Each end of a servo motor's rotor needs a place for balancing weight, and a support for the end of the band that holds the magnets on.

The datum is the end face of the rotor core. The shaft there is 60.04 mm across. A shoulder at one end of the rotor, and a circlip at the other, stand 6 mm from the core and must hold your part against it. The circlip is 2 mm thick and reaches 36 mm radius. The magnets end at 64 mm radius, and the band runs on 5 mm past the core at that radius. Around the part, the stator's coils and their slot wedges begin at 67 mm radius.

Balancing is done with putty, which must not fly off at 2000 rpm. The part touches the magnets' ends and must not short-circuit their flux. The rotor may reach 100 °C. Two a motor, 800 a year.

Steel against the magnets' ends would lead their flux round the air gap, so the ring is aluminium, 6061-T6, turned from a sawn disc.

It is 128 mm across, level with the magnets, so the band runs on to it without a step. Its web is 6 mm thick and fills the space between core and shoulder or circlip. Outside the web, a rim stands up to 10 mm from the core. The recess inside it is 112 mm across, which leaves a rim 8 mm thick. Putty goes inside the rim, where rotation presses it outward against metal. The recess also clears the circlip.

The bore is 59.95 mm, 0.09 tight on the shaft. At 100 °C aluminium outgrows steel by about 0.06 mm at this diameter, so the ring still grips. Bore, recess and rim are turned in one chucking and so run true to each other.

The part in CadQuery (millimetres):

```python
"""Balance ring."""

import cadquery as cq

BREAK = 0.5  # chamfer on the edges of the bore and of the rim's free end
MAGNET_T = 6
ROTOR_D = 116
MAGNET_D = ROTOR_D + 2 * MAGNET_T
BALANCE_T, BALANCE_WEB, BALANCE_RECESS, BALANCE_BORE = 10, 6, 112, 59.95  # still tight at 100 C

result = (
    cq.Workplane("XY")
    .circle(MAGNET_D / 2)
    .circle(BALANCE_BORE / 2)
    .extrude(BALANCE_T)
    .faces(">Z")
    .workplane(origin=(0, 0, BALANCE_T))
    .circle(BALANCE_RECESS / 2)
    .cutBlind(BALANCE_WEB - BALANCE_T)
    .faces(">Z")
    .edges()
    .chamfer(BREAK)
    .edges(cq.selectors.RadiusNthSelector(0))
    .chamfer(BREAK)
)
```
